The rear of a robot's elbow housing is closed by a cast cover that carries air and signal outlets. We need the seal between them, 3,000 a year, proof against coolant and brief immersion.

Origin: the elbow axis, x across, z up. Both parts share this outline, except that the housing's top edge lies 2.4 mm higher than the cover's, at z = 89.4; for a from 0 to 360°: r = (|cos a|^4.5 + |sin a|^4.5)^(−1/4.5); x = 49.5 r cos a (1 − 0.18 u²), where u = r sin a in the upper half and 0 below; z = 20.5 + r sin a (66.5 − 0.035 |x|).

The housing's wall is 4.5 mm thick and the cover's rim about 3 mm. Four M4 screws pass at (±28, 74.5) and (±39, −27), tightened to leave 0.8 mm between the flat faces. Leads and plugs must pass freely through the middle when the cover comes off.

Two flat faces with a fixed 0.8 mm gap need only a flat ring. I cut it from 1 mm nitrile sheet, which stands oil and coolant, and is then squeezed by 20%. A steel-rule die follows the free-form outline as easily as a straight one.

The band is 6.5 mm wide: the housing's 4.5 mm wall plus 2 mm inward. The cover's narrower rim therefore always lands on rubber, and the middle stays open for leads and plugs. Along the top the band follows the cover, 2.4 mm below the housing's edge, so it laps only 4.5 − 2.4 = 2.1 mm of the wall. That is the narrowest part of the seal, but still a closed ring and twice as wide as the sheet is thick.

The four screws lie further in than the band's middle. Each gets a 4.5 mm hole in an eye of 11 mm diameter that grows out of the band, leaving 3.25 mm of rubber round the hole. These eyes also locate the gasket on the screws while the cover is offered up.

The model, in FreeCAD:

```python
"""Elbow gasket, drawn lying flat: y here is the brief's z, and the thickness runs along z."""

import math
import FreeCAD as App
import Part
from FreeCAD import Vector

SKIM = 0.5  # on the sealing faces of die castings
GASKET = 1
DRAFT = 2
CLEARANCE = {3: 3.4, 4: 4.5, 5: 5.5, 6: 6.6, 8: 9, 10: 11}


def polar(r, angle):
    return r * math.cos(math.radians(angle)), r * math.sin(math.radians(angle))


ELBOW_WALL = 4.5
ELBOW_COVER_ROWS = ((-SKIM, -46, 87, 49.5, 4.5, 0.18), (15, -45.4, 80, 48.5, 4.4, 0.16), (30, -43.5, 65, 46, 4.2, 0.14), (41, -37, 44, 39, 3.8, 0.1), (46, -26, 26, 28, 3.2, 0.05))
ELBOW_COVER_TAPS = [(s * u, v) for s in (1, -1) for u, v in ((28, 74.5), (39, -27))]
GASKET_RIM = 3.25  # round a screw or a washer


def smooth(points):
    """A closed spline through the points."""
    curve = Part.BSplineCurve()
    curve.interpolate(Points=[Vector(x, y, 0) for x, y in points], PeriodicFlag=True, Parameters=list(range(len(points) + 1)))
    curve.setOrigin(5)  # the seam lies in a screw's rim
    return Part.Face(Part.Wire([curve.toShape()]))


def full_section(low, high, half, fullness, narrowing, wall=0):
    """Between an ellipse (fullness 2) and a rectangle, narrower toward the top, with draft from its middle to both sides."""
    points = []
    for k in range(32):
        c, s = polar(1, 360 * k / 32 - 90)
        r = (abs(c) ** fullness + abs(s) ** fullness) ** (-1 / fullness)
        across = r * c * (half * (1 - narrowing * max(r * s, 0) ** 2) - wall)
        points.append((across, (low + high) / 2 + r * s * ((high - low) / 2 - wall - abs(across) * math.tan(math.radians(DRAFT)))))
    return smooth(points)


def gasket(outer, inner, screws, hole=CLEARANCE[4], thickness=GASKET):
    rims = [Part.makeCylinder(hole / 2 + GASKET_RIM, thickness, Vector(x, y, 0)) for x, y in screws]
    holes = [Part.makeCylinder(hole / 2, thickness, Vector(x, y, 0)) for x, y in screws]
    up = Vector(0, 0, thickness)
    opening = inner.extrude(up).cut(rims)
    return outer.extrude(up).cut(opening).cut(holes).removeSplitter()


result = gasket(*(full_section(*ELBOW_COVER_ROWS[0][1:], wall) for wall in (0, ELBOW_WALL + 2)), ELBOW_COVER_TAPS)
Part.show(result)
```
